Wanted: 400,000 propellers a year for a small toy quadcopter, turning anticlockwise seen from above. Datum: the motor's axis and the top face of its can, heights upward; mm.

- Shaft: plain, 0.8 diameter, tip at 5.0. A bush stands 0.4 high round it.
- Free space: radius 13 from height 0.5, and radius 16 from height 2.4, both up to 6.9.
- Thrust: 7.6 g in hover, near 31,000 rpm; 13.5 g at 41,000 rpm.
- Torque: the motor gives 0.6 mN m at 41,000 rpm, and 1.8 mN m from rest.
- The owner pulls it off and pushes a new one on by hand, without glue or tools. It must not slip or climb off in flight.
- It may strike a curtain or carpet at speed and should not shatter.

With a plain shaft and no glue, the bore has to do the holding. I make it three-cornered, with flats 0.35 mm from the axis, so each stands 0.05 mm into the shaft. The corners stay clear of the shaft and let the flats give, so the grip varies less with moulding scatter than in a round bore. A tapered mouth guides the shaft in, and it stops on the bore's floor after 4.3 mm.

PA6 is tough enough for knocks, and one injection-moulded piece needs no assembly.

Three broad blades reach 30 mm across, 1 mm inside the free radius. Their angle falls from 35° at the root to 18° at the tip, because the tip moves faster and meets the air at a flatter angle. The cambered section thins from 0.85 to 0.5 mm along the blade, with edges near 0.3 mm over most of its length and about 0.5 mm round the tip. The 5.4 mm hub joins the blade roots, and a narrow stem below it lengthens the grip without touching the bush.

The model, in FreeCAD:

```python
"""Propeller CCW. Z runs up the motor's axis, from 18.2 below the top face of its can."""

import math
import FreeCAD as App
import Part
from FreeCAD import Vector

DRAFT = 1.0
MOTOR_LENGTH = 15
MOTOR_Z = 3.2
SHAFT_D, SHAFT_OUT = 0.8, 5
SHAFT_TOP = MOTOR_Z + MOTOR_LENGTH + SHAFT_OUT
SHAFT_GRIP = 0.05
PROP_R, PROP_Z, BLADES = 15, 21.7, 3
BLADE_TRAILING = [(1.4, -1.5), (4, -2.1), (9, -2.3), (13.3, -2.05)]
BLADE_LEADING = [(13.3, 2.1), (10, 3.0), (6, 3.5), (3.4, 3.0), (1.4, 1.7)]
BLADE_SECTIONS = [(1, -1.9, 2.4, 35, 0.85), (4, -2.25, 3.4, 31.5, 0.8), (7, -2.45, 3.6, 28, 0.75), (10, -2.45, 3.15, 24, 0.72), (13, -2.25, 2.4, 20.5, 0.68), (15.3, -1.9, 1.8, 18, 0.5)]
AEROFOIL = [(0, 0), (0.15, 0.55), (0.4, 0.92), (0.7, 1), (0.9, 0.75), (1, 0)]  # share of the chord from the trailing end, and of the swell over the edge's thickness
BLADE_CAMBER, BLADE_EDGE = 0.03, 0.2
HUB_D, HUB_Z, HUB_SHOULDER, HUB_TIP = 5.4, 19.9, 23.3, 24.7
STEM_D, STEM_Z = 2.2, 18.9


def lean(height, angle=DRAFT):
    """How far a drafted face moves over that height."""
    return height * math.tan(math.radians(angle))


def spline(points):
    curve = Part.BSplineCurve()
    curve.interpolate(points)
    return curve.toShape()


def blade_mean(across, angle):
    """Height of the twisted, cambered mean surface."""
    return PROP_Z + lean(across, angle) - BLADE_CAMBER * across**2


def blade_sheet():
    """The loft of aerofoil sections that a blade is cut from."""
    sections = []
    for radius, trailing, leading, angle, thickness in BLADE_SECTIONS:
        stretch = 1 / math.cos(math.radians(angle))
        places = [(trailing + (leading - trailing) * share, (BLADE_EDGE + (thickness - BLADE_EDGE) * swell) / 2 * stretch) for share, swell in AEROFOIL]
        back, face = ([Vector(radius, s, blade_mean(s, angle) + side * half) for s, half in places] for side in (1, -1))
        sections.append(Part.Wire([
            spline(back),
            Part.makeLine(back[-1], face[-1]),
            spline(face),
            Part.makeLine(face[0], back[0]),
        ]))
    return Part.makeLoft(sections, True, False)


def blade_plan():
    outline = [*BLADE_TRAILING, (PROP_R - 0.45, -1.5), (PROP_R, 0), (PROP_R - 0.45, 1.45), *BLADE_LEADING]
    points = [Vector(x, y, STEM_Z) for x, y in outline]
    return Part.Face(Part.Wire([spline(points), Part.makeLine(points[-1], points[0])]))


def make_propeller_ccw():
    hub_r = HUB_D / 2
    blade = blade_sheet().common(blade_plan().extrude(Vector(0, 0, HUB_TIP)))

    # the hub's domed tip is level on the axis and ends at the shoulder
    shoulder_r = hub_r - lean(HUB_SHOULDER - HUB_Z)
    rise = HUB_TIP - HUB_SHOULDER
    dome_r = (shoulder_r**2 + rise**2) / (2 * rise)
    half = math.asin(shoulder_r / dome_r) / 2
    hub = [Vector(x, 0, z) for x, z in [(0, HUB_TIP), (0, STEM_Z), (STEM_D / 2, STEM_Z), (STEM_D / 2, HUB_Z), (hub_r, HUB_Z), (shoulder_r, HUB_SHOULDER)]]
    dome = Part.Arc(hub[-1], Vector(dome_r * math.sin(half), 0, HUB_TIP - dome_r * (1 - math.cos(half))), hub[0])
    profile = Part.Wire(Part.makePolygon(hub).Edges + [dome.toShape()])
    propeller = Part.Face(profile).revolve(Vector(0, 0, 0), Vector(0, 0, 1), 360)

    blades = [blade.rotated(Vector(0, 0, 0), Vector(0, 0, 1), i * 360 / BLADES) for i in range(BLADES)]
    propeller = propeller.fuse(blades).removeSplitter()

    # three-cornered bore for the 0.8 motor shaft, which stops on its floor; the flats grip, and give way into the corners
    corner_r = (SHAFT_D / 2 - SHAFT_GRIP) / math.cos(math.pi / BLADES)
    corners = [Vector(corner_r * math.cos(2 * math.pi * i / BLADES), corner_r * math.sin(2 * math.pi * i / BLADES), STEM_Z) for i in range(BLADES)]
    bore = Part.Face(Part.makePolygon(corners + corners[:1])).extrude(Vector(0, 0, SHAFT_TOP - STEM_Z))
    bore = bore.makeFillet(0.25, [e for e in bore.Edges if e.BoundBox.ZLength > 1])
    propeller = propeller.cut(bore)
    lead_in = Part.makeCone(SHAFT_D / 2 + 0.25, SHAFT_D / 2 - 0.1, 0.5, Vector(0, 0, STEM_Z))
    return propeller.cut(lead_in).removeSplitter()


result = make_propeller_ccw()
Part.show(result)
```
